When a busway joint slips as it warms, it pushes a copper bar lengthwise with up to 2.4 kN. Something fixed to the bar near each end has to pass that push to a plastic stop. The bar is 6.5 mm wide and 26 high, with a round top and a solid core there, and carries 250 A at 50 Hz. Measured up from the bar's foot, the stop has a slot 6.9 wide with a round top at 26.4, through which the bar runs. The bar is later slid lengthwise through a channel 10.3 wide with a round roof at 28.5, with this part already on it. Outward from the stop there are 15.7 mm to a thin wall that must not be touched, and the bar may move up to 2.8 that way. The next bar's part needs 5.5 of air between them, at a pitch of 20. Yearly quantity: 160,000.

A U of strip astride the bar gives a shoulder on both sides and over the top, and still fits the channel. It is 304 stainless, 1.5 thick: strong, and non-magnetic, so the bar's alternating field heats it little.

At 9.5 wide it passes the channel with 0.4 a side and leaves 10.5 of air to its neighbour. It overlaps the stop's slot by 1.3 a side, on about 72 mm², so 2.4 kN presses on the plastic with 33 MPa.

It is 12 long. With 0.5 of play at the stop, 3.2 remain to the thin wall, more than the bar's 2.8. Its feet end 1 above the bar's.

One 4 mm pin through both legs and the bar holds it, at 2,400 / 25.1 = 96 MPa in double shear. The holes lie 14.5 up and are countersunk, so the pin sets flush and nothing snags in the channel. The blank is sheared and formed over a mandrel, then drilled through both legs at once to keep the holes in line.

The part in OpenSCAD (millimetres):

```openscad
// Thrust saddle. A U of non-magnetic strip astride the bar; its end toward the stop is the shoulder that meets it.
// The bar runs along Y, and its foot lies at z = 13

$fn = 96;
eps = 0.01;

BAR_WIDTH = 6.5;
BAR_HEIGHT = 26;
BAR_Z = 13;
CROWN_Z = BAR_Z + BAR_HEIGHT - BAR_WIDTH / 2;  // centre of the fold
SADDLE_LENGTH = 12;
SADDLE_WALL = 1.5;  // makes the saddle 9.5 wide, so that it passes the channel
SADDLE_Z = BAR_Z + 1;  // its feet
PIN_HOLE = 4.1;
PIN_HEAD = 5.8;
PIN_Z = 27.5;  // level with the middle of the saddle's shoulder

// A round-topped outline about crown_z, down to foot_z.
module arch(width, foot_z, crown_z = CROWN_Z) {
    translate([0, crown_z])
        circle(d = width);
    translate([-width / 2, foot_z])
        square([width, crown_z - foot_z]);
}

// A countersunk hole, down from z = 0.
module countersunk_hole(hole, head, depth) {
    rotate_extrude()
        polygon([
            [0, -depth],
            [hole / 2, -depth],
            [hole / 2, -(head - hole) / 2],
            [head / 2 + eps, eps],
            [0, eps]
        ]);
}

difference() {
    rotate([90, 0, 0])
        linear_extrude(height = SADDLE_LENGTH, center = true)
            difference() {
                arch(BAR_WIDTH + 2 * SADDLE_WALL, SADDLE_Z);
                arch(BAR_WIDTH, SADDLE_Z - eps);
            }
    for (side = [-1, 1])
        translate([side * (BAR_WIDTH / 2 + SADDLE_WALL), 0, PIN_Z])
            rotate([0, side * 90, 0])
                countersunk_hole(PIN_HOLE, PIN_HEAD, BAR_WIDTH / 2);
}
```
